- Job: closes the rear of a small gear case in a robot's wrist, and carries the motor.
- Datum: the wrist's roll axis, seen along x and y.
- It must slide into a square tube 74 mm wide inside.
- Gear case in front: three M5 screws from behind at (30, 30), (−30, 30) and (30, −30), and 5 mm dowels at (−30, 10) and (10, −30).
- Motor behind, at (−19.8, −19.8), 28 mm from the axis: pilot 16 mm across and 2 mm high, four M3 threads on a 26 mm circle lying on x and y, and an 8 mm shaft.
- The shaft needs a bronze bush, 8 × 12 × 8 mm, close behind its pinion. The bush takes up to 680 N.
- A slip ring body, 22 mm across, sits on the roll axis.
- The gears run 2 mm in front.
- 60 a year.

What matters is the distance between the gears, so every locating bore belongs in one set-up. I mill the part from 6061 plate and cut the motor's seat, the bush's hole and the dowel holes together.

Thickness follows from what is stacked on the motor's axis: a 2 mm seat for the pilot and 8 mm for the bush make 10 mm. The bush stands right behind the pinion, and its 680 N over 8 × 8 mm is 11 MPa.

The outline is 72 mm square with 6 mm corners, 1 mm clear of the tube on each side. The motor's four screws enter from the gear side and are countersunk, because the gears leave only 2 mm. The slip ring goes into a 22 mm bore on the roll axis. The fourth corner has no case screw, since the motor stands there.

The motor's four screw holes are turned by 30° about the motor's axis, from x towards y. With the holes on x and y, two of the countersinks break through the plate's edge: they are 6.72 mm wide and centred 32.8 mm from the roll axis along x or y, so they reach 36.16 mm, and the plate ends at 36. Turned, they reach 34.42 mm, which leaves 1.6 mm to the edge, and there is 1.4 mm to the slip ring's bore. The brief has the motor's threads on x and y, so I ask the wrist's designer to fit the motor turned by the same 30°; the shaft stays where it is, and so does the distance between the gears.

The part in CadQuery (millimetres):

```python
"""Roll bulkhead. Z runs forward along the roll axis from the gears' rear faces, so the plate lies from -12 to -2."""

import math
import cadquery as cq


def polar(r, angle, about=(0, 0)):
    return about[0] + r * math.cos(math.radians(angle)), about[1] + r * math.sin(math.radians(angle))


def circle_of(count, d, first=0, about=(0, 0)):
    return [polar(d / 2, first + 360 * k / count, about) for k in range(count)]


CLEAR = {3: 3.4, 4: 4.5, 5: 5.5, 6: 6.6, 8: 9, 10: 11}  # ISO 273, medium
SUNK_HEAD = 2.24  # ISO 10642: head over thread
SMALL_BUSH = (8, 12, 8)  # ISO 2795: bore, outside, length
DOWEL_D = 5
LEAD_IN = 0.5
ROLL_MODULE = 1
ROLL_GEAR_TEETH = 39
ROLL_PINION_TEETH = 17
ROLL_MOTOR_ANGLE = 225
ROLL_MOTOR_AT = polar(ROLL_MODULE * (ROLL_GEAR_TEETH + ROLL_PINION_TEETH) / 2, ROLL_MOTOR_ANGLE)
ROLL_MOTOR_SCREWS = circle_of(4, 26, 30, ROLL_MOTOR_AT)  # turned with the motor, so that the countersinks stay inside the plate's edge
BULKHEAD_FROM = -12
BULKHEAD_TO = -2
GEAR_CASE_SIDE = 72
GEAR_CASE_SCREWS, GEAR_CASE_DOWELS = [(30, 30), (-30, 30), (30, -30)], [(-30, 10), (10, -30)]


def make_roll_bulkhead():
    thickness = BULKHEAD_TO - BULKHEAD_FROM
    return (
        cq.Workplane("XY", origin=(0, 0, BULKHEAD_FROM))
        .box(GEAR_CASE_SIDE, GEAR_CASE_SIDE, thickness, centered=(True, True, False))
        .edges("|Z")
        .fillet(6)
        # motor seat, from the rear face
        .pushPoints([ROLL_MOTOR_AT])
        .circle(16 / 2)
        .cutBlind(thickness - SMALL_BUSH[2])
        # through holes, from the front face
        .faces(">Z")
        .workplane(origin=(0, 0, 0))
        .hole(22)
        .pushPoints([ROLL_MOTOR_AT])
        .hole(SMALL_BUSH[1])
        .pushPoints(ROLL_MOTOR_SCREWS)
        .cskHole(CLEAR[3], SUNK_HEAD * 3, 90)
        .pushPoints(GEAR_CASE_SCREWS)
        .hole(CLEAR[5])
        .pushPoints(GEAR_CASE_DOWELS)
        .hole(DOWEL_D)
        # lead-ins of the two fitting bores
        .faces("<Z")
        .edges("%CIRCLE")
        .filter(lambda e: e.radius() > 7)
        .chamfer(LEAD_IN)
    )


result = make_roll_bulkhead()
```
